Needed: the skin of a stacker's fork, from the fork face to the nose, which joins it 1,000 mm ahead. Sideways sizes are from the fork's centreline, heights from the floor with the fork down.

- Top at 85 mm; the pallet's entry is 100 mm high and 300 mm wide.
- Load up to 9.7 kN through three pallet boards, each at least 100 mm wide.
- Two 20 mm bars inside, 64 to 84 mm each side, take the lengthwise bending. They stand from 24 to 71 mm high; toward the fork face they reach down to 16 mm, and over the first 100 mm up to 85 mm.
- The fork drops over a leg 107 mm wide and 77 mm high.
- Two rollers in the leg, 85 mm in diameter and 60 mm wide, stand 660 and 770 mm ahead. They rock ±4° and must pass through the top.
- A 6 mm cable tube is welded under the top.
- 600 a year.

The skin only has to bring the boards' load to the bars. Past their heels the bars end 8 mm under the top, so it spans from flank to flank, 174 mm between their middles. One board puts 3.2 kN across that. On a 100 mm strip of 6 mm plate that makes 117 MPa, a third of what S355 yields at. So it is 6 mm S355, laser-cut and bent into a channel 180 mm wide and 61 mm deep, open below for the leg. Its underside stays 2 mm above the leg.

The bends have an 8 mm inside radius, and the bars end just below it, so they sit flat against the flanks. Over the first 100 mm the corners are notched for the bars' taller heels. A slot crosses each flank 230 mm from the fork face.

The window for the rollers is 80 × 170 mm. It leaves 10 mm at each side and 8 mm at each end, or about 2.5 mm with the rollers fully rocked.

The model, in CadQuery:

```python
"""Fork."""

import cadquery as cq

SIDES = (1, -1)  # right, then left
PLAY = 0.3  # in the slots of plates that are welded together
FORK_L = 1150
FORK_W = 180
FORK_D = 61
FORK_TOP = 85
FORK_T = 6
FORK_R = 8
FORK_Z, FORK_SEAM, NOSE_L = FORK_TOP - FORK_D, 230, 150
WINDOW_W, WINDOW_L = 80, 170
SPAR_T = 20
SPAR_TOP = FORK_TOP - FORK_T - FORK_R
HEEL_L = 100
LOAD_AXLE = 715


def channel(width, depth, radius):
    """A bar along the fork, with its two upper edges rounded."""
    return (
        cq.Workplane("XY", origin=(0, FORK_Z, 0))
        .box(width, depth, FORK_L - NOSE_L, centered=(True, False, False))
        .edges("|Z and >Y")
        .fillet(radius)
    )


# z runs along the fork
fork = channel(FORK_W, FORK_D, FORK_R + FORK_T).cut(
    channel(FORK_W - 2 * FORK_T, FORK_D - FORK_T, FORK_R)
)

window = (
    cq.Workplane("XZ", origin=(0, FORK_TOP, LOAD_AXLE))
    .placeSketch(cq.Sketch().rect(WINDOW_W, WINDOW_L).vertices().fillet(12))
    .extrude(FORK_T)
)
fork = fork.cut(window)

notch_w = FORK_T + SPAR_T + PLAY
joint_w = FORK_T + FORK_R
for s in SIDES:  # the notch that a spar's heel fills, and the joint between the flanks of heel and blade
    notch = cq.Workplane("XY", origin=(s * (FORK_W - notch_w) / 2, SPAR_TOP - 1, 0)).box(
        notch_w, FORK_TOP - SPAR_TOP + 1, HEEL_L + PLAY, centered=(True, False, False)
    )
    joint = cq.Workplane("XY", origin=(s * (FORK_W - joint_w) / 2, FORK_Z, FORK_SEAM)).box(
        joint_w, FORK_D, FORK_T, centered=(True, False, True)
    )
    fork = fork.cut(notch).cut(joint)

result = fork
```
